A user turns this ring by hand to fasten a microphone into its shock mount, upright or upside down. Z = 0 is the underside of the mount's cup.

- Cup: 43 mm outside, 30.2 mm bore, 11 mm high. Its top has a recess 34.6 mm wide and 2.4 mm deep, as room for whatever keeps the ring captive.
- Microphone: an M24 × 1 male spigot on the cup's axis, from Z = -7.5 up, threaded to Z = 10.5. Its base comes down to Z = 13.5 on a felt washer that will settle by up to 1 mm.
- The ring turns freely in the cup and stays there when the microphone is out.
- A cable plug up to 20 mm thick passes through it.
- Load: 25 N along the axis in a knock.
- Dry hands, indoor use; 400 a year.

The ring pulls the spigot down while its own shoulder bears under the cup, so it is a knurled grip below and a plain collar through the bore. Both are turned in one piece from brass C360 and painted black with the thread masked.

The grip is 35.1 mm across and 9 mm high, with 115 hobbed ribs. The collar is 30 mm, 0.1 mm clear of the bore on each side, and ends at Z = 12. That leaves 1.5 mm under the base, more than the felt can settle.

Thread fills the lower 11 mm, and the spigot overlaps 9.5 mm of it. Above it the bore opens to 24.6 mm and guides the spigot in.

A round groove at Z = 9.8 takes a bought 2 mm wire snap ring, which runs in the cup's recess with 0.2 mm of play.

CAD program (FreeCAD, mm):

```python
"""Lock ring."""

from math import pi, radians, tan
import FreeCAD as App
import Part
from FreeCAD import Vector

SPIGOT_D = 24
RIB_MODULE, RING_RIBS, RING_H = 0.3, 115, 9  # the straight knurls are hobbed as fine ribs
RING_D = RIB_MODULE * (RING_RIBS + 2)
COLLAR_D, COLLAR_H, COLLAR_EDGE, GUIDE_D, RING_THREAD = 30, 12, 0.4, 24.6, 11
SNAP_WIRE = 2
SNAP_Z = 9.8


def turned(*profile):
    """The solid that a half section of (radius, z) gives about Z."""
    points = [Vector(x, 0, z) for x, z in profile]
    face = Part.Face(Part.makePolygon(points + points[:1]))
    return face.revolve(Vector(0, 0, 0), Vector(0, 0, 1), 360)


def serration(teeth, z0, z1):
    """The grooves of a ribbed grip."""
    m, slope = RIB_MODULE, tan(radians(20))
    points = [
        Vector(m * teeth / 2 + h * m, side * m * (pi / 4 + h * slope), z0)
        for h, side in ((-1.25, -1), (1.25, -1), (1.25, 1), (-1.25, 1))
    ]
    groove = Part.Face(Part.makePolygon(points + points[:1])).extrude(Vector(0, 0, z1 - z0))
    return [
        groove.rotated(Vector(0, 0, 0), Vector(0, 0, 1), (180 + 360 * i) / teeth)
        for i in range(teeth)
    ]


r, c, s, g = RING_D / 2, COLLAR_D / 2, SPIGOT_D / 2, GUIDE_D / 2
ring = turned((s, -RING_H), (r - 0.5, -RING_H), (r, 0.5 - RING_H), (r, -0.5), (r - 0.5, 0), (c, 0), (c, COLLAR_H - COLLAR_EDGE),
              (c - COLLAR_EDGE, COLLAR_H), (g + 0.5, COLLAR_H), (g, COLLAR_H - 0.5), (g, RING_THREAD - RING_H + g - s), (s, RING_THREAD - RING_H))
snap_groove = Part.makeTorus(c + 0.1, SNAP_WIRE / 2 + 0.1, Vector(0, 0, SNAP_Z))
ring = ring.cut(snap_groove)
# turn the seam into a groove, so that it splits no rib
ring = ring.rotated(Vector(0, 0, 0), Vector(0, 0, 1), 180 / RING_RIBS)
ring = ring.cut(serration(RING_RIBS, -RING_H, 0))

result = ring
Part.show(result)
```
